- Connects a cross tube of an elevator carriage to its two upright side tubes, and holds the rollers that guide the carriage sideways.
- Datum: the carriage's middle, at the cross tube's mid height.
- Side tubes: 25.4 mm wide, middles at x = ±111.1. The cross tube fills the space between them and is 25.4 mm high. All their front faces are flush, and so are the rear ones, 50.8 mm behind.
- Rollers: 15 mm across on 6 mm axles, midway between front and rear. They run on the stage's inner faces at x = ±139.7 with 0.25 mm of play.
- Load: 90 N on a roller. When the elevator falls, each end passes 1.3 kN from cross tube to side tube, with peaks of twice that.
- The tubes are closed and may not be welded. Two cross tubes, front and rear: 4 a year.

Each roller's axle has to stand at 139.7 − 0.25 − 7.5 = 131.95 mm, outside the side tube. A flat plate across the joint can reach that far, so tie and roller holder become one piece, used at front and rear alike. The axle is then held at both ends.

It is laser-cut from 3.2 mm 6061 plate. The strip is 25.4 mm high, like the tubes' faces, and tapers to ears of 6.9 mm radius round 6.1 mm axle holes.

Blind rivets join it to the closed tubes: two in each side tube, 10.8 mm apart, and four along the cross tube. In a fall the two at one end share 1.3 kN, or 36 MPa in shear, and about 72 MPa at the peak. The nearest rivet in the cross tube is worse off: the load acts 26.1 mm outside it, and the next rivet, 55 mm further in, pulls the other way. So it takes 1.3 × 81.1 / 55 = 1.9 kN. In a 4.8 mm rivet like the others that is 106 MPa, and 212 MPa at the peak. A steel blind rivet bears about 144 MPa, so that size is too weak there by nearly half. The holes at x = ±85 are therefore 6.5 mm, for 6.4 mm steel rivets; these see 119 MPa at the peak. That is still close to the limit, so they are checked after a fall. The cross tube's designer is asked for 6.5 mm holes at x = ±85 too, front and rear, and the cable chain's designer for one in the foot that shares the upper rear rivet at x = 85. The roller's 90 N hardly counts. Powder coat protects it; the holes are masked, since 0.06 mm or more on their walls would use up the 0.1 mm of play that rivets and axles have.

CAD program (build123d, mm):

```python
"""Carriage tie, drawn flat: X runs across the carriage and Y up; z = 0 is the plate's rear face."""

import math
from build123d import *

TUBE_W = 25.4
THIN = 3.2
RIVET_HOLE = 4.9
LARGE_RIVET_HOLE = 6.5  # for the 6.4 mm rivets nearest the cross tube's ends
M5_HOLE = 5.5
BEARINGS = {  # bore, inner ring, outside, width
    "626": (6, 10.2, 19, 6), "686": (6, 8.4, 13, 5), "696": (6, 8.9, 15, 5), "608": (8, 12.5, 22, 7),
    "6800": (10, 12.9, 19, 5), "R6": (9.525, 14, 22.225, 7.14), "turret": (80, 87, 100, 10)}
GAP = 15.9
PLAY = 0.25
STAGE_X = 152.4
CARRIAGE_X = STAGE_X - TUBE_W - GAP
SIDE_ROLLER = TUBE_W / 2 + GAP - PLAY - BEARINGS["696"][2] / 2  # from the tube's middle
EAR_R, PAIR = 6.9, 5.4
CARRIAGE_TIE_X = (-85, -30, 30, 85)
SIDES = (-1, 1)
UP = (0, 0, 1)
RIGHT = (1, 0, 0)
BACK = (0, 1, 0)


def facing(point, way, x=None):
    """A place whose Z points along way."""
    return Location(Plane(point, x_dir=x or (BACK if abs(way[0]) > 0.9 else RIGHT), z_dir=way))


def tangents(rounds):
    """For each (x, y, r), taken anticlockwise, the directions in which a taut line meets and leaves it; r < 0 is a hollow."""
    leave = [math.atan2(b[1] - a[1], b[0] - a[0]) - math.acos((a[2] - b[2]) / math.dist(a[:2], b[:2])) for a, b in zip(rounds, [*rounds[1:], rounds[0]])]
    return [(leave[k - 1], leave[k - 1] + (leave[k] - leave[k - 1]) % math.copysign(math.tau, c[2])) for k, c in enumerate(rounds)]


def rim(circle, angle):
    return circle[0] + circle[2] * math.cos(angle), circle[1] + circle[2] * math.sin(angle)


def taut(*rounds):
    """The face inside a line drawn taut round circles."""
    turns, edges = tangents(rounds), []
    for k, (circle, (meet, leave)) in enumerate(zip(rounds, turns)):
        last = rim(rounds[k - 1], turns[k - 1][1])
        if math.dist(last, rim(circle, meet)) > 1e-6:
            edges.append(Edge.make_line(last, rim(circle, meet)))
        if circle[2]:
            edges.append(Edge.make_three_point_arc(*(rim(circle, a) for a in (meet, (meet + leave) / 2, leave))))
    return Face(Wire(edges))


def holes(d, points, way=UP, depth=None):
    """Holes along way: through all, or from each point to a depth."""
    with Locations(*(facing(p, way) for p in points)):
        Hole(d / 2, depth)


def prism(face, z0, z1, mode=Mode.ADD):
    extrude(Pos(0, 0, z0) * face, z1 - z0, dir=UP, mode=mode)


def pairs(x):
    return [s * (x + t * PAIR) for s in SIDES for t in SIDES]


side_x = CARRIAGE_X
rivets = CARRIAGE_TIE_X
bolts = ()

out, half = side_x + TUBE_W / 2, TUBE_W / 2
with BuildPart() as tie:
    prism(taut((-out + 2, -half + 2, 2), (out - 2, -half + 2, 2), (side_x + SIDE_ROLLER, 0, EAR_R), (out - 2, half - 2, 2), (-out + 2, half - 2, 2), (-side_x - SIDE_ROLLER, 0, EAR_R)), 0, THIN)
    holes(RIVET_HOLE, [(x, 0) for x in (*pairs(side_x), *rivets[1:-1])])
    holes(LARGE_RIVET_HOLE, [(x, 0) for x in (rivets[0], rivets[-1])])
    holes(6.1, [(s * (side_x + SIDE_ROLLER), 0) for s in SIDES])
    if bolts:
        holes(M5_HOLE, [(x, 0) for x in bolts])

result = tie.part
```
